- Datum: the motor's mounting face, z 0, on the shaft axis.
- The piece carries a drone motor's magnet ring and passes its torque to the propeller.
- Magnet ring: 114 outside, 108 inside, upper edge at z 66, to be held concentric with the shaft. The magnets inside it end at z 59.
- Shaft: 17.04 mm where it is pressed in, from z 65.5 to 87, with a 22 mm head above. The upper bearing's inner ring, 22.8 outside, ends at z 64.
- Still parts below: winding heads up to z 64, between radius 39.5 and 48.
- Propeller hub: flat seat at z 87, four M5 screws on a 40 mm circle. A rain cap, 148 across and 1.8 thick, sits on the bell at z 80 round those screws; its underside slopes from z 80 at radius 29 to z 73 at radius 57.5.
- 19 N m peak, 250 N of thrust, up to 2,500 rpm; the windings need air.
- Rain; 16,000 a year.

The ring must run true to the shaft, and at 16,000 a year the rest should need only tapping. I die-cast the bell in A380 and turn the ring's seat and the shaft's bore in one chucking.

The ring slips over a spigot 107.94 mm across and stops at a shoulder at z 66, where it is bonded. The bore is 17.00 mm, so the shaft presses in by 0.04 mm.

Torque doesn't depend on that fit. Four bosses rise to z 87 with M5 threads 12 mm deep. At 20 mm radius each screw passes 19 / (4 × 0.02) = 238 N.

Eight windows leave eight spokes, which let the windings' heat out. Four of the spokes run into the bosses. They are about 3.5 mm thick and slope down to the rim, about 6 mm above the winding heads. The rain cap covers the windows and keeps the rain out of them; between it and the bell's rim about 2 mm stays open for the air. Paint protects the casting itself.

The model, in FreeCAD:

```python
"""Motor bell."""

import math
import FreeCAD as App
import Part
from FreeCAD import Vector

RING_D = 114
RING_BORE = 108
RING_TOP = 66
BASE_TOP = 64
SHAFT_D = 17
BELL_TOP, BELL_DECK, BELL_PART, BELL_WINDOWS, HUB_PCD = 87, 80, 69, 8, 40
PITCH = {2: 0.4, 3: 0.5, 4: 0.7, 5: 0.8, 6: 1, 8: 1.25, 10: 1.5, 12: 1.75}
UP, DOWN = Vector(0, 0, 1), Vector(0, 0, -1)


def sin(degrees):
    return math.sin(math.radians(degrees))


def cos(degrees):
    return math.cos(math.radians(degrees))


def tan(degrees):
    return math.tan(math.radians(degrees))


def circle_of(count, pcd, first=45):
    return [(pcd / 2 * cos(first + k * 360 / count), pcd / 2 * sin(first + k * 360 / count)) for k in range(count)]


def spun(points, angle):
    return [(x * cos(angle) - y * sin(angle), x * sin(angle) + y * cos(angle), *r) for x, y, *r in points]


def outline(points, inset=0):
    """A wire through corners (x, y) or (x, y, radius), counterclockwise if drawn inset inside them."""
    corners = []
    for before, here, after in zip(points[-1:] + points[:-1], points, points[1:] + points[:1]):
        tip = Vector(here[0], here[1], 0)
        into = (tip - Vector(before[0], before[1], 0)).normalize()
        out = (Vector(after[0], after[1], 0) - tip).normalize()
        turn = math.atan2(into.cross(out).z, into.dot(out))
        inward = UP.cross(into + out).normalize()
        tip = tip + inward * (inset / math.cos(turn / 2))
        if len(here) > 2:
            radius = here[2] - math.copysign(1, turn) * inset
            run = radius * abs(math.tan(turn / 2))
            middle = tip + inward * math.copysign(radius / math.cos(turn / 2) - radius, turn)
            corners.append([tip - into * run, middle, tip + out * run])
        else:
            corners.append([tip])
    edges = []
    for corner, following in zip(corners, corners[1:] + corners[:1]):
        if len(corner) == 3:
            edges.append(Part.Arc(*corner).toShape())
        edges.append(Part.LineSegment(corner[-1], following[0]).toShape())
    return Part.Wire(edges)


def tapered(points, start, stop, draft):
    """Extrudes an outline upward from start to stop; it narrows toward stop."""
    bottom = outline(points).translated(Vector(0, 0, start))
    top = outline(points, (stop - start) * tan(draft)).translated(Vector(0, 0, stop))
    return Part.makeLoft([bottom, top], True, True)


def posts(spots, d, start, stop, draft):
    """Round bosses or holes from start to stop; they narrow toward stop."""
    length = abs(stop - start)
    way = UP if stop > start else DOWN
    return [Part.makeCone(d / 2, d / 2 - length * tan(draft), length, Vector(x, y, start), way) for x, y in spots]


def turned(profile):
    """Revolves corners (radius, place along the axis) about Z."""
    wire = outline(profile).rotated(Vector(0, 0, 0), Vector(1, 0, 0), 90)
    return Part.Face(wire).revolve(Vector(0, 0, 0), UP, 360)


def tapped(x, y, z, size, length):
    """A drilled hole going down, with its point; the thread stands at its major diameter."""
    r = round(size - PITCH[size], 1) / 2
    depth = length + 3 * PITCH[size]
    bit = turned([(0, z), (0, z - depth - r / tan(59)), (r, z - depth), (r, z - length), (size / 2, z - length), (size / 2, z)])
    return bit.translated(Vector(x, y, 0))


BELL_HOLES = [tapped(x, y, BELL_TOP, 5, 12) for x, y in circle_of(4, HUB_PCD)]
BELL_CUTS = [[(RING_BORE / 2 - 0.03, RING_TOP), (60, RING_TOP), (60, 60), (RING_BORE / 2 - 1.53, 60), (RING_BORE / 2 - 0.03, 61.5)],
             [(0, BASE_TOP - 1), (SHAFT_D / 2 + 1.3, BASE_TOP - 1), (SHAFT_D / 2, BASE_TOP + 0.3), (SHAFT_D / 2, BELL_TOP + 1), (0, BELL_TOP + 1)]]
BELL_WINDOW = [(31, -7, 3), (47, -13, 3), (47, 13, 3), (31, 7, 3)]


def motor_bell_casting():
    casting = turned([(8, BASE_TOP), (11.2, BASE_TOP), (12, 76.5, 1), (27.5, 76.5), (51.2, BELL_PART), (51.6, 61), (54.4, 61), (54.6, RING_TOP - 0.5), (RING_D / 2 - 0.15, RING_TOP - 0.5), (RING_D / 2, BELL_PART),
                      (RING_D / 2 - 0.1, 71), (28, BELL_DECK), (12.6, BELL_DECK), (12.2, BELL_TOP), (7.3, BELL_TOP)])
    gate = Part.makeBox(8, 1, 2.6, Vector(-4, RING_D / 2 - 1, BELL_PART - 1.3))  # land of the gate
    bosses = posts(circle_of(4, HUB_PCD), 11, BELL_DECK, BELL_TOP, 3)
    bosses += posts(circle_of(4, HUB_PCD), 11, 76.5, 72, 4)
    casting = casting.multiFuse([gate] + bosses).removeSplitter()
    for cored in posts(circle_of(4, HUB_PCD), 3.7, 72, BELL_TOP, 2):
        casting = casting.cut(cored)
    for k in range(BELL_WINDOWS):
        casting = casting.cut(tapered(spun(BELL_WINDOW, (k + 0.5) * 360 / BELL_WINDOWS), BELL_PART - 1, BELL_TOP, 3))
    return casting


bell = motor_bell_casting()
for profile in BELL_CUTS:
    bell = bell.cut(turned(profile))
for hole in BELL_HOLES:
    bell = bell.cut(hole)

result = bell.removeSplitter()
Part.show(result)
```
